A spraying drone stands on two of these runners, 600 a year, in wet stubble and on farm tracks. Each is gripped by two leg joints, 18 mm in bore and 36 mm long, centred 68 mm before and behind the machine's middle, with an M3 bolt through each centre that lies 21.5° off level; foam sleeves with a 16.5 mm bore, 157 mm deep and closed by a 5 mm end, are pushed onto both ends. Users lean on a filler cap 250 mm ahead of the middle, which must not tip the machine, and a bad landing may put 206 N upward on one tip.

Tipping sets the length. The runner has to reach past the filler at 250 mm, so I saw the tube to 518 mm. With the sleeves' closed ends it then stands on 264 mm each way.

The tip load sets the section. From the end to the edge of a joint is 173 mm, so 206 N makes 36 N m. In an 18 x 1 mm tube, with 215 mm³, that is 166 MPa. 6061-T6 yields at some 240 MPa, so the runner springs back, though with less in hand than I would like for a worse fall.

The 18 mm outside fills the joints and stretches the foam sleeves by 1.5 mm, which holds them on. Two 3.4 mm holes, 68 mm each side of the middle, take the bolts. They lie nearly level, close to the neutral axis for a push from below, so they cost little strength. The ends are left straight: the sleeves cover them.

CAD program (build123d, mm):

```python
"""Skid. X runs along it from one end, so the machine's middle is at half its length; Z lies along the bolts, 21.5° off level."""

from collections import namedtuple
from build123d import *

BOTH = (-1, 1)
NY = (0, -1, 0)
DOWN = (0, 0, -1)
PITCH = {3: 0.5, 4: 0.7, 5: 0.8, 6: 1.0}  # ISO metric coarse
CLEAR = {3: 3.4, 4: 4.5}
TUBE_WALL = 1
SKID_HALF = 264
SLEEVE_END = 5
LEG_Y = 68
LEG_D = 18
Hole = namedtuple("Hole", "at along d depth kind", defaults=["drill"])


def rod(at, along, d, length):
    return Solid.make_cylinder(d / 2, length, Plane(at, z_dir=along))


def cut_holes(holes):
    """Cuts these holes in the part that is being built. A blind thread's core hole runs three pitches further."""
    tools = []
    for h in holes:
        outside = Vector(h.at) - Vector(h.along) * 0.5
        tools.append(rod(outside, h.along, h.d, h.depth + 0.5))
        if h.kind == "tap":
            tools.append(rod(h.at, h.along, h.d - PITCH[h.d], h.depth + 3 * PITCH[h.d]))
        if h.kind == "sink":
            tools.append(Solid.make_cone(h.d + 0.5, 0.5, h.d, Plane(outside, z_dir=h.along)))
    for tool in tools:
        add(tool, mode=Mode.SUBTRACT)


def cross_holes(places, d, along=NY):
    return [Hole(tuple(Vector(x, 0, 0) - Vector(along) * d / 2), along, CLEAR[3], d + 0.5) for x in places]


SKID_L = 2 * (SKID_HALF - SLEEVE_END)
SKID_HOLES = cross_holes([SKID_L / 2 + s * LEG_Y for s in BOTH], LEG_D, DOWN)
d = LEG_D
bore = LEG_D - 2 * TUBE_WALL
length = SKID_L
holes = SKID_HOLES

with BuildPart() as piece:
    with BuildSketch(Plane.YZ):
        Circle(d / 2)
        Circle(bore / 2, mode=Mode.SUBTRACT)
    extrude(amount=length)
    cut_holes(holes)

result = piece.part
```
